- Joins one end of a tubular push handle to the deck of a wheeled medical cabinet. Two per cabinet, 40 a year.
- Handle: mild steel tube, 32 mm outside, 28 mm inside, end cut square and standing upright. Its grip is 222 mm above that end.
- Deck: 3 mm steel sheet on a 6 mm steel bar. Both have a 9 mm hole on the tube's axis, and a tool reaches it from below.
- Staff push with up to 300 N, shared by two feet. That makes about 34 N m at each.
- Nothing may work loose or rattle. The handle is coated together with its feet and gets wiped with disinfectant.

The foot has to turn a thin tube end into something that a screw can hold against 34 N m. I turn it from S235 bar, which welds to the tube.

A 27.8 mm spigot, 12 mm long, centres the tube with 0.1 mm of play a side. Under it a flange of 40 mm, 6 mm thick, stands 4 mm proud of the tube all round, which gives the weld a ledge. The flange also spreads the load: tipping over its edge, the screw is pulled with about 34 / 0.0195 = 1,700 N, which an M8 takes easily.

The M8 thread runs right through, 18 mm. A 25 mm screw through 9 mm of deck and bar engages 16 mm, twice its diameter. The edges are chamfered by 0.5 mm, the spigot's tip by 1 mm, so that the tube slips on.

The model, in CadQuery:

```python
"""Push bar foot."""

import cadquery as cq

PUSH_BAR_D = 32
BAR_WALL, SPIGOT_L, PUSH_FOOT_H = 2, 12, 6


def bar_foot(d, height, tube):
    spigot = tube - 2 * BAR_WALL - 0.2
    return (
        cq.Workplane("XY")
        .circle(d / 2)
        .extrude(height)
        .edges("%CIRCLE")
        .chamfer(0.5)
        .faces(">Z")
        .workplane()
        .circle(spigot / 2)
        .extrude(SPIGOT_L)
        .faces(">Z")
        .edges()
        .chamfer(1)
        .faces(">Z")
        .workplane()
        .hole(8)
    )


def make_push_bar_foot():
    return bar_foot(PUSH_BAR_D + 8, PUSH_FOOT_H, PUSH_BAR_D)


result = make_push_bar_foot()
```
